The front of an outrunner motor's drum has to join the magnet ring to the shaft and the propeller's hub, and let cooling air in. Heights count forward from the ring's front end; the ring is 118 mm outside, with a 112 JS7 bore. On that bore sit 28 magnets, 9.5 mm wide, whose front ends lie at height -8 and must be spaced evenly. The hub, 43 mm across, seats at 12.5, and its six M4 screws on a 30 mm circle reach 7.7 mm further in. The shaft measures 15.05 mm where it is pressed in, and a 21 mm spacer bears at 4.5. The fixed stator is 105 mm across up to -8, and its coils reach -3.2 at radius 48. It passes on 7.2 N m at 9,600 rpm, with an air gap of only 0.5 mm; 300 a year.

With 0.5 mm of air gap, the magnets must run true, so the shaft bore and the ring's spigot are turned in one chucking, within 0.03 mm. The blank is a sawn disc of 7075-T6, light and strong enough for M4 threads.

The middle is a web 8 mm thick, which takes the 7.7 mm of screw in full. Six windows let air in. They flare by 20° a side and leave spokes that slope down by 10° to the rim, with edges rounded to 3 mm.

The spigot measures 112.08 mm, 0.08 mm more than the ring's bore, and is 9.5 mm long. Its own bore of 106.4 mm clears the stator by 0.7 mm. At its end 28 notches, 9.7 mm wide and 1.5 mm deep, take the magnets' front ends. They set the spacing without a jig. With 0.1 mm of play a side they don't drive: the torque passes from the magnets, which are glued in, to the ring, and from there to the spigot, onto which the ring is shrunk with retaining compound. Should that fit slip, the notches catch the magnets: 7.2 / 0.0545 / 28 is only 5 N a magnet.

The part in build123d (millimetres):

```python
"""Bell."""

from math import hypot, radians, tan
from build123d import *

DRUM_D = 118
LEAD_IN = 0.5
EDGE = 0.3
RING_BORE = 112
POLES = 28
BELL_H = 12.5
BELL_WEB = 8  # takes all 7.7 mm that the hub screws reach in
BELL_WEB_R = 27
BELL_FLAT_R = 21.5
BELL_SLOPE = 10
SPOKE_END_R = 53.5
SPOKE_END_ROUND = 4
BELL_SHOULDER = (56, 4.4)  # radius and height at which the spokes turn into the rim
BELL_RIM_H = 1.7
BELL_SILL = 3.2
BELL_SPIGOT_L = 9.5
BELL_SPIGOT_BORE = 106.4
BELL_PRESS = 0.08
NOTCH_W, NOTCH_DEPTH = 9.7, 1.5  # the notches space the magnets
WINDOWS = 6
WINDOW_INNER_R = 24.5
WINDOW_OUTER_R = 52
WINDOW_INNER_W = 10.4
WINDOW_FLARE = 20
WINDOW_CORNER = 3.5
WINDOW_ROUND = 3
HUB_SCREWS = 6
HUB_SCREW_CIRCLE = 30
HUB_SCREW_ANGLE = 30
JOURNAL_D = 15


def outline(points, plane=Plane.XZ):
    """A closed sketch through points; a third number is the radius of the arc that leads to its point."""
    with BuildSketch(plane) as sketch:
        with BuildLine():
            for start, end in zip(points, [*points[1:], points[0]]):
                if len(end) == 3:
                    RadiusArc(start[:2], end[:2], end[2])
                else:
                    Line(start[:2], end)
        make_face()
    return sketch.sketch


def wedge(inner_r, inner_w, outer_r):
    """Corners of an opening along +x whose sides flare outward."""
    outer_w = inner_w + 2 * (outer_r - inner_r) * tan(radians(WINDOW_FLARE))
    return [(inner_r, -inner_w / 2), (outer_r, -outer_w / 2), (outer_r, outer_w / 2), (inner_r, inner_w / 2)]


def openings(count, inner_r, inner_w, corner, outer_r=None):
    """A ring of windows closed at outer_r, or of pockets that run out through the rim."""
    with BuildSketch() as one:
        Polygon(*wedge(inner_r, inner_w, DRUM_D), align=None)
        if outer_r:
            Circle(outer_r, mode=Mode.INTERSECT)
        fillet([v for v in one.vertices() if v.X < DRUM_D / 2 and abs(v.Y) > EDGE], corner)
    with BuildSketch() as ring:
        with PolarLocations(0, count):
            add(one.sketch)
    return ring.sketch


def bell_face(r):
    """Height of the spokes' conical face."""
    return BELL_H - (r - BELL_FLAT_R) * tan(radians(BELL_SLOPE))


BELL_SPIGOT_R = (RING_BORE + BELL_PRESS) / 2
BELL_EDGE = [(SPOKE_END_R, bell_face(SPOKE_END_R)), (*BELL_SHOULDER, SPOKE_END_ROUND), (DRUM_D / 2, BELL_RIM_H)]
BELL_SPIGOT = [(DRUM_D / 2, 0), (BELL_SPIGOT_R, 0), (BELL_SPIGOT_R, LEAD_IN - BELL_SPIGOT_L), (BELL_SPIGOT_R - EDGE, -BELL_SPIGOT_L)]
BELL_HOLLOW = [(BELL_SPIGOT_BORE / 2, -BELL_SPIGOT_L), (BELL_SPIGOT_BORE / 2, 0), (BELL_WEB_R, BELL_H - BELL_WEB), (JOURNAL_D / 2 + LEAD_IN, BELL_H - BELL_WEB),
               (JOURNAL_D / 2, BELL_H - BELL_WEB + LEAD_IN), (JOURNAL_D / 2, BELL_H - EDGE), (JOURNAL_D / 2 + EDGE, BELL_H)]

reach = DRUM_D / 2 + WINDOW_ROUND
with BuildPart() as bell:
    # Spokes, with rounded edges
    revolve(outline([(0, -BELL_SPIGOT_L), (reach, -BELL_SPIGOT_L), (reach, bell_face(reach)), (BELL_FLAT_R - 1, bell_face(BELL_FLAT_R - 1)), (0, bell_face(BELL_FLAT_R - 1))]))
    extrude(openings(WINDOWS, WINDOW_INNER_R, WINDOW_INNER_W, WINDOW_CORNER), amount=2 * BELL_H, both=True, mode=Mode.SUBTRACT)
    cone_edges = bell.faces().filter_by(GeomType.CONE).edges()
    fillet([e for e in cone_edges if BELL_FLAT_R < hypot((e @ 0.5).X, (e @ 0.5).Y) < DRUM_D / 2], WINDOW_ROUND)
    # The rim under their ends
    with BuildSketch(Plane.XY.offset(BELL_SILL)):
        Circle(reach)
        add(openings(WINDOWS, WINDOW_INNER_R, WINDOW_INNER_W, WINDOW_CORNER, WINDOW_OUTER_R), mode=Mode.SUBTRACT)
    extrude(amount=-BELL_SILL - BELL_SPIGOT_L)
    # The turned shape
    revolve(outline([(SPOKE_END_R - 1, BELL_H), *BELL_EDGE, *BELL_SPIGOT, *BELL_HOLLOW]), mode=Mode.INTERSECT)
    with BuildSketch(Plane.XY.offset(-BELL_SPIGOT_L)):
        with PolarLocations(RING_BORE / 2, POLES):
            Rectangle(NOTCH_W, NOTCH_W)
    extrude(amount=NOTCH_DEPTH, mode=Mode.SUBTRACT)
    with PolarLocations(HUB_SCREW_CIRCLE / 2, HUB_SCREWS, HUB_SCREW_ANGLE):
        Hole(4 / 2)  # tapped M4

result = bell.part
```
